Seal the joint between a die-cast cap and the end of a robot wrist housing against dust and splashes, IP54.

Both faces are 80 mm across, on one axis. The housing's pocket is 74 mm wide; four bosses at 45°, rounded to a radius of 3 mm and blended into the wall with 6.5 mm, reach inward to a 64 mm circle. On a 74 mm circle at the same angles the cap has feet, 5 mm in diameter, that must stand directly on the bosses. They hold the faces 0.72 mm apart. An M2.5 screw passes through each foot, in a hole that is open to the weather.

The cap is only 2.5 mm thick in the middle and has no other screws, so it can't press hard between them. It comes off for service. Annual need: 3,000.

With four small screws the seal has to be soft, so I choose closed-cell NBR sponge. A solid rubber sheet would lift the cap between the screws. At 1 mm thick it is squeezed to 0.72 mm, which is 28%.

The shape is flat, so a steel-rule die cuts it from sheet in one stroke. The outside follows the 80 mm face and the inside follows the pocket, which leaves a band 3 mm wide.

The screw holes are open to the weather, so the sealing line has to pass inside them. At each boss I cut a notch from the outer edge, 5.3 mm wide, which frees the cap's foot. The band crosses the boss on its inner side, where 2.35 mm of sponge remains between notch and pocket on the boss's centreline. To either side of that it narrows to 1.6 mm, the least width of the whole seal.

CAD program (build123d, mm):

```python
"""Small gasket."""

import math
from dataclasses import dataclass
from build123d import *

EIGHT = [22.5 + 45 * k for k in range(8)]
BETWEEN = [45 * k for k in range(8)]
FOUR = [45 + 90 * k for k in range(4)]
PORT_STEP = 0.6
CAP_T = 4
CAP_NOTCH = 5.3
GASKET_T = 1
BOSS_R, BOSS_BLEND, ROOM = 3, 6.5, 0.5  # ROOM lies between faces that must not touch
SPLINE_Z = 4
GEAR_Z = 4.5
CAM_HUB_H = 6
RING_PILOT = 6
BALL_W = 4
SPRING_H, SHIM_T = 0.5, 0.5
DECK_T = BALL_W + SPRING_H + SHIM_T
SEAL_W = 4
SHIELD_T = 3.5


@dataclass(eq=False)
class Size:
    """The sizes of a joint; the gasket takes r, bay_d, boss_pcd and cap_pcd."""
    name: str
    d: float
    length: float
    port_z: float
    port_x: float
    port_pcd: float
    port_thread: float
    pilot_d: float
    ring_d: float
    ring_pcd: float
    ring_angles: list
    race_d: float
    race_h: float
    spline_d: float
    spline_pcd: float
    spline_h: float
    spline_angles: list
    pitch_d: float
    hat_t: float
    stator_d: float
    stator_h: float
    rotor_d: float
    brake_d: float
    brake_pcd: float
    slot_r: float

    def __post_init__(self):
        self.r, self.port_d = self.d / 2, self.d - PORT_STEP
        self.bay_d, self.boss_pcd, self.cap_pcd = self.d - 6, self.d - 10, self.d - 6
        self.rim = self.length - CAP_T
        self.race_z = SPLINE_Z + self.spline_h
        self.hat_z = self.race_z + self.race_h
        self.race_seat = self.hat_z - 7
        self.shield_z = self.hat_z + self.hat_t
        self.shoulder = self.shield_z + SHIELD_T
        self.stator_z = self.shoulder + ROOM
        self.stator_top = self.stator_z + self.stator_h
        self.wall = self.stator_top + ROOM
        self.deck = self.wall + DECK_T
        self.bay_depth = self.rim - self.deck
        self.well_z = self.shoulder + 4
        self.ball_z = self.shoulder - BALL_W
        self.seal_z = self.ball_z - 1 - SEAL_W
        self.cam_top = GEAR_Z + self.spline_h + CAM_HUB_H
        self.dog_z = self.cam_top - CAM_HUB_H / 2
        self.lip_root, self.track_bore, self.track_d = self.ring_d - 3, self.ring_d + 0.4, self.ring_d + 2
        self.relief_d, self.pilot_z, self.shield_d = self.ring_d + 1, self.hat_z - RING_PILOT, self.ring_d - 1
        self.ring_dowel = sum(self.ring_angles[:2]) / 2
        self.shield_pcd, self.shield_screws = self.ring_d - 11, (self.ring_dowel + 90, self.ring_dowel + 270)
        self.lead_r = self.stator_d / 2 - 2.5
        self.window_x = self.stator_d / 2 + 3
        self.port_tap = 2 * self.port_thread + 0.5
        self.spline_dowel = self.spline_angles[1] / 2
        self.port = Pos(self.port_x, 0, self.port_z) * Rot(0, 90, 0)


SMALL = Size("Small", d=80, length=104, port_z=54, port_x=48,
             port_pcd=62, port_thread=3, pilot_d=52, ring_d=70, ring_pcd=64, ring_angles=EIGHT, race_d=54, race_h=15,
             spline_d=50, spline_pcd=44, spline_h=6, spline_angles=BETWEEN, pitch_d=36, hat_t=2.5,
             stator_d=50, stator_h=18, rotor_d=31, brake_d=40, brake_pcd=35, slot_r=20.5)
UP = (Align.CENTER, Align.CENTER, Align.MIN)


def on_circle(r, angle, z=0.0):
    return (r * math.cos(math.radians(angle)), r * math.sin(math.radians(angle)), z)


def bay_arcs(d, boss_pcd, inset=0.0, angles=FOUR):
    """A round pocket with four screw bosses blended into its wall: the end and radius of each arc, anticlockwise; a boss's radius is negative."""
    hub, boss, reach = d / 2 - BOSS_BLEND, boss_pcd / 2, BOSS_R + BOSS_BLEND
    spread, arcs = math.degrees(math.acos((hub ** 2 + boss ** 2 - reach ** 2) / (2 * hub * boss))), []
    for angle in angles:
        centre = Vector(on_circle(boss, angle))
        foot = [Vector(on_circle(d / 2 - inset, angle + side * spread)) for side in (-1, 1)]
        flank = [centre + (Vector(on_circle(hub, angle + side * spread)) - centre) * ((BOSS_R + inset) / reach) for side in (-1, 1)]
        arcs += [(foot[0], d / 2 - inset), (flank[0], BOSS_BLEND - inset), (flank[1], -BOSS_R - inset), (foot[1], BOSS_BLEND - inset)]
    return arcs


def bay_outline(d, boss_pcd, z, inset=0.0, angles=FOUR):
    arcs = bay_arcs(d, boss_pcd, inset, angles)
    with BuildSketch(Plane.XY.offset(z)) as sketch:
        with BuildLine():
            for k, (end, radius) in enumerate(arcs):
                RadiusArc(arcs[k - 1][0], end, -radius)
        make_face()
    return sketch.sketch


def screw_notches(s, z):
    """A notch round each cap screw, open to the edge."""
    with BuildSketch(Plane.XY.offset(z)) as sketch:
        with PolarLocations((s.cap_pcd + CAP_NOTCH) / 2, len(FOUR), FOUR[0]):
            SlotCenterToCenter(CAP_NOTCH, CAP_NOTCH)
    return sketch.sketch


s = SMALL

with BuildPart() as part:
    Cylinder(s.r, GASKET_T, align=UP)
    extrude(bay_outline(s.bay_d, s.boss_pcd, 0), GASKET_T, mode=Mode.SUBTRACT)
    extrude(screw_notches(s, 0), GASKET_T, mode=Mode.SUBTRACT)

result = part.part
```
